Shoulder and elbow of a subsea arm each swing on one pin; with eight arms a year that makes 16.

The fork has two walls, each 11.8 mm thick, with reamed 25 mm seats. Their outer faces are 78 mm apart and their inner faces 54.4 mm. Between them sits a knuckle with a lined bush at each side. The bushes have a bore of 25.04 mm and lie from 10.5 to 27 mm either side of the middle. The fork is part of an aluminium link, which carries a zinc anode.

When the arm is forced until its relief valve opens, the joint carries 29 kN across the pin. The knuckle swings through up to 140°, slowly. Sea water gets everywhere, and grease won't last. Our people must be able to take the joint apart on deck with hand tools, and the pin must not wander out.

The bushes run directly on the pin in sea water, so it needs a smooth surface that does not rust: 316 stainless bar, turned to length and ground to 24.96 mm. That leaves 0.04 mm in the seats and 0.08 mm in the bushes, enough to push it out by hand tools. In such narrow gaps sea water pits 316 that is left to itself; the link's zinc anode protects the pin through the seats, which must stay free of paint.

The load passes from bush to wall over a lever of about 14 mm. Half of 29 kN makes 208 N m, or 140 MPa in bending, counted with the threaded hole in the section. Annealed 316 yields at about 205 MPa. Shear is only 35 MPa.

The pin is 78 mm long, flush with the fork. Each end has an M10 thread, 20 mm deep, for a screw and a wide washer that overlaps the fork. A plain pin with two equal ends can go in from either side and needs no head. Chamfers of 1 mm lead it through the bushes without cutting their lining.

The model, in build123d:

```python
"""Joint pin. Its axis is z: one end lies at z = 0, the other at z = -78, and the middle of the fork at z = -39."""

from build123d import *

UPPER_W = 78
PIN_D = 25
PIN_R = PIN_D / 2 - 0.02


def outline(points, plane=Plane.XY):
    """A closed outline. A third number rounds that corner or, if negative, chamfers it."""
    with BuildSketch(plane) as sketch:
        Polygon(*[p[:2] for p in points], align=None)
        for x, y, size in [p for p in points if len(p) == 3]:
            corner = sketch.vertices().sort_by_distance((x, y, 0))[0]
            fillet(corner, size) if size > 0 else chamfer(corner, -size)
    return sketch.sketch


def half_section(profile):
    return outline(profile, Plane.XZ)


def pin_profile(length):
    return [(0, -20), (5, -20), (5, 0), (PIN_R, 0, -1), (PIN_R, -length, -1), (5, -length), (5, 20 - length), (0, 20 - length)]


profile = pin_profile(UPPER_W)

with BuildPart() as part:
    revolve(half_section(profile), Axis.Z)

result = part.part
```
